- Lies between a quadcopter's flat metal roof and the battery that the pilot straps on top. It must stop the battery sliding and keep it off the screw heads.
- Datum: aircraft centre, y toward the tail.
- The roof is 26.4 mm wide from y = -24 to 22 and widens beyond both ends.
- Screw heads 5.7 mm across stand 1.65 mm above the roof at (±9.3, ±34).
- Load: 28 N of battery and payload, up to 58 N in a full climb.
- Dry outdoor use, 0 to 35 °C. It stays on the roof when the battery comes off.
- 3,000 a year, as cheap and light as possible.

Grip and a little height are all this piece has to give, so it is die-cut from 2 mm self-adhesive EPDM strip. The thickness follows from the screw heads: at 1.65 mm high they stay 0.35 mm below the battery. The load hardly squeezes it, since 58 N on about 1,000 mm² is under 0.06 MPa.

The pad is 26 mm wide, just inside the roof's narrow part. Its main area runs from y = -26 to 22. At each corner a 3 mm wide horn goes 5 mm further, lengthening the support to 58 mm while stopping short of the screw heads.

A U-shaped window takes out nearly a quarter of the area to save weight and leaves a 4 mm tongue down the middle. All corners have a 1 mm radius, which a steel-rule die can follow.

CAD program (build123d, mm):

```python
"""Battery pad."""

from build123d import *

PAD_T, PAD_W, PAD_HORN = 2, 26, 3
PAD_FRONT, PAD_REAR, PAD_HORN_L = -26, 22, 5
PAD_EDGE = [(PAD_W / 2 - PAD_HORN, PAD_FRONT, 1), (PAD_W / 2 - PAD_HORN, PAD_FRONT - PAD_HORN_L, 1), (PAD_W / 2, PAD_FRONT - PAD_HORN_L, 1),
            (PAD_W / 2, PAD_REAR + PAD_HORN_L, 1), (PAD_W / 2 - PAD_HORN, PAD_REAR + PAD_HORN_L, 1), (PAD_W / 2 - PAD_HORN, PAD_REAR, 1)]
PAD_WINDOW = [(7, -17, 1), (7, 11.5, 1), (2, 11.5, 1), (2, -13.5, 1)]


def both_sides(half):
    """A whole outline from its half at +x."""
    return [*half, *[(-x, y, r) for x, y, r in reversed(half) if x]]


def outline(corners):
    """A face inside corners (x, y, radius)."""
    with BuildSketch(mode=Mode.PRIVATE) as sketch:
        with BuildLine():
            FilletPolyline(*[c[:2] for c in corners], radius=[c[2] for c in corners], close=True)
        make_face()
    face = sketch.face()
    return face if face.normal_at().Z > 0 else -face


with BuildPart() as pad:
    with BuildSketch():
        add(outline(both_sides(PAD_EDGE)))
        add(outline(both_sides(PAD_WINDOW)), mode=Mode.SUBTRACT)
    extrude(amount=PAD_T)

result = pad.part
```
